- Carries a drone's battery into its box from the rear, by hand.
- Datum: the box floor's top; y from the box's centre, rear positive.
- Battery: 91 × 195 × 64 mm, 2.5 kg, centred at y = −8 on a pad 70 × 190 mm and 2 mm thick. Two straps, 20 × 1.2 mm, at y = −55 and 45 pass under the tray.
- Corner pillars leave 96 mm of width.
- Front board: inner face at y = −130, 1.5 mm thick, with a notch 30.6 mm wide and 4.7 mm high at the floor.
- Lid, when shut: inner face at y = 130.1; a ledge 4.7 mm above the floor reaches 4.5 mm inward.
- The floor is solid beyond 31 mm from the centre line.
- Loads: 375 N down in a hard landing, 25 N any other way.
- −10 to 40 °C; 2,000 a year.

The tray has walls, runners, slots and a grip, all of which can face up or down. One straight-pull mould makes them in PA6-GF30, stiff enough for a 2.4 mm plate.

Two runners, 43 mm off centre, slide on the solid part of the floor. They are 2 mm high, so the 1.2 mm straps pass beneath without rubbing. The plate is 95.2 mm wide, 0.4 mm clear of each pillar, and its front corners are cut back to find the way in.

A tongue, 30 mm wide and 4 mm long, enters the notch while the shoulders stop on the board. The tail ends 1 mm before the lid, with 3.5 mm of plate under the ledge and 0.3 mm between them, so the shut lid holds the rear end without screws. An end gap of 0.3 mm would be too small: damp lengthens PA6-GF30 by about 0.2%, or 0.5 mm over the tray's 259.1 mm from shoulders to tail, and the tail could then keep the lid from shutting.

Walls 20 mm high, with gussets, hold the battery's ends with 0.3 mm of play, and 7 mm rims hold its sides. An upright grip, 44 mm wide and 12 mm high, stands at the rear.

The model, in CadQuery:

```python
"""Battery tray. The pack is strapped between its walls on the bench. Its tongue goes into the box's front, and the shut lid holds its tail."""

import cadquery as cq

DRAFT = 1.0
FINE_DRAFT = 0.6
RIB_T = 2.0
BOX_END = 130
STRAP_YS, STRAP_W, STRAP_T, STRAP_SLOT_X = (-55, 45), 20, 1.2, 38
BATTERY = (91, 195, 64)
BATTERY_Y = -8
TRAY_HALF, TRAY_T, TRAY_PLAY, RUNNER_X, RUNNER_H = 47.6, 2.4, 0.3, 43, 2
TRAY_WALL_H, TRAY_RIM_H, TRAY_GRIP, TRAY_GRIP_Y, TRAY_TONGUE = 20, 7, (44, 2.4, 12), 120, (30, 4)
TRAY_TOP = RUNNER_H + TRAY_T
LID_GAP = 0.1
TRAY_END_GAP = 1.0  # from the tail to the shut lid; damp lengthens the tray by 0.5


def plate(side):
    """A drafted plate, symmetric about x = 0, from the points of its right side."""
    return (
        cq.Workplane("XY", origin=(0, 0, RUNNER_H))
        .polyline(side + [(-x, y) for x, y in reversed(side)])
        .close()
        .extrude(TRAY_T, taper=DRAFT)
    )


tongue, tail, rim, seat = TRAY_TONGUE[0] / 2, BOX_END + LID_GAP - TRAY_END_GAP, BATTERY[0] / 2 + TRAY_PLAY, BATTERY[1] / 2 + TRAY_PLAY
nose = -BOX_END - TRAY_TONGUE[1]

gusset = (
    cq.Workplane("XY", origin=(0, seat + 8.5, 0))
    .rect(RIB_T, 15)
    .extrude(TRAY_WALL_H, taper=FINE_DRAFT)
    .intersect(
        cq.Workplane("YZ")
        .polyline([(seat, 0), (seat + 15, 0), (seat, TRAY_WALL_H)])
        .close()
        .extrude(RIB_T, both=True)
    )
)
end_wall = (
    cq.Workplane("XY", origin=(0, seat + TRAY_T / 2, 0))
    .rect(2 * (rim - 2), TRAY_T)
    .extrude(TRAY_WALL_H, taper=FINE_DRAFT)
    .union(gusset.translate((RUNNER_X - 10, 0, 0)))
    .union(gusset.translate((10 - RUNNER_X, 0, 0)))
)

# The floor and its tongue, which overlaps into the floor
tray = plate([(TRAY_HALF - 9, -BOX_END), (TRAY_HALF, 14 - BOX_END), (TRAY_HALF, tail)]).union(
    plate([(tongue - 3, nose), (tongue, -BOX_END - 1), (tongue, 10 - BOX_END)])
)
tray = tray.cut(
    cq.Workplane("YZ")
    .polyline([(nose, TRAY_TOP - 1.2), (nose + 2.4, TRAY_TOP), (nose, TRAY_TOP)])
    .close()
    .extrude(tongue, both=True)
)

for angle in (0, 180):
    tray = tray.union(end_wall.rotate((0, 0, 0), (0, 0, 1), angle).translate((0, BATTERY_Y, TRAY_TOP)))

runner_y0, runner_y1 = 13 - BOX_END, tail - 3
rim_y0, rim_y1 = STRAP_YS[0] + STRAP_W, STRAP_YS[1] - STRAP_W
rim_x1 = TRAY_HALF - 0.1
for way in (1, -1):
    runner = (
        cq.Workplane("XY", origin=(way * RUNNER_X, (runner_y0 + runner_y1) / 2, RUNNER_H))
        .slot2D(runner_y1 - runner_y0 + TRAY_T, TRAY_T, 90)
        .extrude(-RUNNER_H, taper=10)
    )
    side_rim = (
        cq.Workplane("XY", origin=(way * (rim + rim_x1) / 2, (rim_y0 + rim_y1) / 2, TRAY_TOP))
        .rect(rim_x1 - rim, rim_y1 - rim_y0)
        .extrude(TRAY_RIM_H, taper=DRAFT)
    )
    tray = tray.union(runner).union(side_rim)

strap_slots = (
    cq.Workplane("XY", origin=(0, 0, RUNNER_H))
    .pushPoints([(way * (STRAP_SLOT_X + (2 - STRAP_T) / 2), y) for way in (1, -1) for y in STRAP_YS])
    .rect(STRAP_T + 2, STRAP_W + 3)
    .extrude(TRAY_T)
    .edges("|Z")
    .fillet(1)
)
tray = tray.cut(strap_slots)

grip = (
    cq.Workplane("XY", origin=(0, TRAY_GRIP_Y, TRAY_TOP))
    .placeSketch(cq.Sketch().rect(TRAY_GRIP[0], TRAY_GRIP[1]).vertices().fillet(1))
    .extrude(TRAY_GRIP[2], taper=DRAFT)
)
result = tray.union(grip)
```
